Background: a robot's base is open underneath so that its wiring can be laid. This part closes that opening and anchors the cable bundle where it starts to climb.
- The base has a recess 151 mm across and 6 mm deep round a 128 mm opening. Five M3 threads lie in it on a 140 mm circle, the first at 36° from the x axis.
- The base stands on a flat frame, so neither part nor screw heads may reach below the recess.
- Inside, a cable bracket stands on two spacers with M3 studs 3 mm long, at x = 14 and x = 24 mm from the centre.
- Load: pulls on the bundle, up to 50 N.
- Dry indoor air.
- 1,500 a year.

A flat disc does the job, so it is laser cut from DC01 sheet and zinc plated; no tool is needed. At 150 mm across it drops into the recess with 0.5 mm all round.

The thickness is 3 mm for two reasons. It gives the spacers' studs six turns of M3 thread, so no nuts are needed. It also leaves 3 mm of the recess for the fixing screws, whose button heads are 1.65 mm high and stay 1.35 mm clear of the frame.

The five fixing holes are 3.4 mm, with 3.3 mm of metal to the rim. The two M3 threads are tapped in a jig after cutting.

CAD program (FreeCAD, mm):

```python
"""Floor plate."""

import math

import FreeCAD as App
import Part
from FreeCAD import Vector

CLEARANCE = {2.5: 2.9, 3: 3.4, 4: 4.5, 5: 5.5, 6: 6.6, 8: 9}
FLOOR_PLATE_D = 150
FLOOR_PLATE_T = 3
FLOOR_PCD = 140
STRAP_PITCH = 10


def bolt_circle(pcd, count, z=0, start=None):
    start = 180 / count if start is None else start
    angles = [math.radians(start + 360 * k / count) for k in range(count)]
    return [Vector(pcd / 2 * math.cos(a), pcd / 2 * math.sin(a), z) for a in angles]


def drilled(at, d):
    return Part.makeCylinder(d / 2, FLOOR_PLATE_T + 2, at - Vector(0, 0, 1))


STRAP_HOLES = {"base": [Vector(14 + x, 0, 0) for x in (0, STRAP_PITCH)]}


def floor_plate_cuts():
    """The spacer threads, at their full diameter."""
    return [drilled(p, 3) for p in STRAP_HOLES["base"]]


tapped_holes = True

plate = Part.makeCylinder(FLOOR_PLATE_D / 2, FLOOR_PLATE_T)
holes = [drilled(p, CLEARANCE[3]) for p in bolt_circle(FLOOR_PCD, 5)]
if tapped_holes:
    holes += floor_plate_cuts()

result = plate.cut(holes)
Part.show(result)
```
